A fanless industrial computer, 3.2 kg, lies flat in the bottom of our wafer sorter and needs something to stand on. Two parallel 40 mm profiles are available, their tops level and their centrelines 300 mm apart, each with a groove for M8 slot nuts. That leaves 260 mm open between them.

The computer's base is 180 mm wide and 260 mm long, the length running from profile to profile. Its four M4 screws go in from above, on a rectangle of 140 x 246 mm centred between the profiles.

Measured from that centre, neighbouring parts stand 105 mm away on both sides, and the rear panel's fold comes to 162 mm. The computer is fitted and removed from above, and nobody should have to hold a nut underneath. It is dry, at most 35 °C, and nothing moves. We need 20 a year.

Nothing here calls for a fold. A flat sheet, 200 x 322 mm and 2 mm thick, bridges the two profiles and keeps 5 mm clear at each side and 1 mm at the rear panel's fold.

Even if the computer's 31 N were spread evenly over the 260 mm gap, the bending would be 31 N x 260 mm / 8 = 1 N m. Over 200 x 2 mm that is about 8 MPa, and the sag is under 0.3 mm.

I take galvanised steel, laser-cut. It needs no coating in a dry cabinet, and it holds pressed-in nuts well. Four M4 clinch nuts sit in its underside, so the computer is screwed down from above. They lie 123 mm from the centre, and their edges clear the profiles by 3 mm; further out they would lift the sheet.

Four 9 mm holes, 160 x 300 mm apart, meet the profiles' grooves beyond the computer's ends.

The model, in CadQuery:

```python
"""Computer shelf."""

import cadquery as cq

PROFILE = 40
THIN_LUG = 2
FRAME_D = 980
POST_Y = (FRAME_D - PROFILE) / 2
BEARER_Y = 170  # from the machine's middle to one profile's centreline; POST_Y is the other's
CLEAR = {2: 2.4, 2.5: 2.9, 3: 3.4, 4: 4.5, 5: 5.5, 6: 6.6, 8: 9}
CLINCH = {3: (4.2, 6.3, 1.5), 4: (5.4, 7.9, 2), 6: (8.7, 11, 4)}

COMPUTER_HOLES, COMPUTER_SHELF_HOLES = (140, 246), (160, POST_Y - BEARER_Y)

shelf = (
    cq.Workplane("XY")
    .box(200, POST_Y - BEARER_Y + 22, THIN_LUG, centered=(True, True, False))
    .edges("|Z")
    .fillet(4)
)
shelf = (
    shelf.faces(">Z")
    .workplane(origin=(0, 0, THIN_LUG))
    .rarray(*COMPUTER_SHELF_HOLES, 2, 2)
    .hole(CLEAR[8])
)
shelf = (
    shelf.faces(">Z")
    .workplane(origin=(0, 0, THIN_LUG))
    .rarray(*COMPUTER_HOLES, 2, 2)
    .hole(CLINCH[4][0])
)

result = shelf
```
